- Keeps the body of a hollow-shaft encoder from turning, while the body follows the small wobble of the shaft it rides on.
- Datum: shaft axis; all fixings lie in one plane square to it.
- Motor shield: two M3 threads at x = ±32, on pads.
- Encoder: two M3 threads at y = ±20; body 48 across, on the side away from the motor. Its hub, 15 across, turns in the middle.
- Room: 86 across.
- Wobble: up to 0.05 mm sideways at 1800 rpm.
- Drag of the encoder: about 0.01 N m. It reads 10,000 counts a turn, and the body may turn by no more than a small part of one.
- Setting: the body must turn at least 8 degrees each way and then be clamped.
- About 100 C. 3,000 a year.

Stiff in rotation and soft sideways: a thin flat ring does this, held at two points and holding at two others a quarter turn away. It is laser-cut from 0.3 mm stainless spring strip, flat and without bends.

The ring has a mean radius of 26 and is only 1.5 wide. Two tabs run out to the shield's screws and two run in to the encoder's, so each quarter of the ring works as a curved leaf spring. I estimate 20 N for 0.05 mm sideways and 400 N m a radian in rotation, both still to be tested. Drag of 0.01 N m then turns the body by 0.0014 degrees, against 0.036 for a count.

The outer tabs have arc slots 3.4 wide that give 10 degrees each way for setting. Fillets of 0.5 ease the corners where the tabs leave the ring.

The model, in CadQuery:

```python
"""Encoder tether."""

import math
import cadquery as cq

CLEAR = {3: 3.4, 4: 4.5, 8: 9}
ENCODER_HOLES = 40
TETHER_HOLES = 64
TETHER_T = 0.3
TETHER_W = 8
FLEXURE_R, FLEXURE_W = 26, 1.5  # gives 0.05 sideways under 20 N, and is stiff in torsion (400 N m a radian)
PHASING = 10  # degrees each way in the tether's slots, 40 electrical
ENCODER_SCREWS = [(0, side * ENCODER_HOLES / 2) for side in (1, -1)]


def phasing_slots(width):
    """Two arc slots with round ends, on the tether's hole circle."""
    a = math.radians(PHASING)
    r = TETHER_HOLES / 2
    c, s = math.cos(a), math.sin(a)
    outer, inner = r + width / 2, r - width / 2
    tip = (r * c - width / 2 * s, r * s + width / 2 * c)
    slot = (
        cq.Workplane("XY")
        .moveTo(outer * c, -outer * s)
        .threePointArc((outer, 0), (outer * c, outer * s))
        .threePointArc(tip, (inner * c, inner * s))
        .threePointArc((inner, 0), (inner * c, -inner * s))
        .threePointArc((tip[0], -tip[1]), (outer * c, -outer * s))
        .close()
        .extrude(-TETHER_T)
    )
    return slot.union(slot.rotate((0, 0, 0), (0, 0, 1), 180))


tether = (
    cq.Workplane("XY")
    .circle(FLEXURE_R + FLEXURE_W / 2)
    .circle(FLEXURE_R - FLEXURE_W / 2)
    .extrude(-TETHER_T)
)

# two tabs outward, to the shield; two inward, to the encoder
outer_end = TETHER_HOLES / 2 - TETHER_W / 2  # the slotted ends carry on from here
for end, angle in ((outer_end, 0), (ENCODER_HOLES / 2, 90)):
    tabs = (
        cq.Workplane("XY")
        .polarArray((end + FLEXURE_R) / 2, angle, 360, 2)
        .slot2D(abs(end - FLEXURE_R) + TETHER_W, TETHER_W)
        .extrude(-TETHER_T)
    )
    tether = tether.union(tabs)

tether = (
    tether.edges("|Z")
    .filter(lambda e: abs(abs(math.hypot(e.Center().x, e.Center().y) - FLEXURE_R) - FLEXURE_W / 2) < 0.01)
    .fillet(0.5)
)

# the outer tabs are slotted, so that the encoder can be turned into phase
tether = tether.union(phasing_slots(TETHER_W)).cut(phasing_slots(CLEAR[3]))

screw_holes = (
    cq.Workplane("XY")
    .pushPoints(ENCODER_SCREWS)
    .circle(CLEAR[3] / 2)
    .extrude(-TETHER_T)
)

result = tether.cut(screw_holes)
```
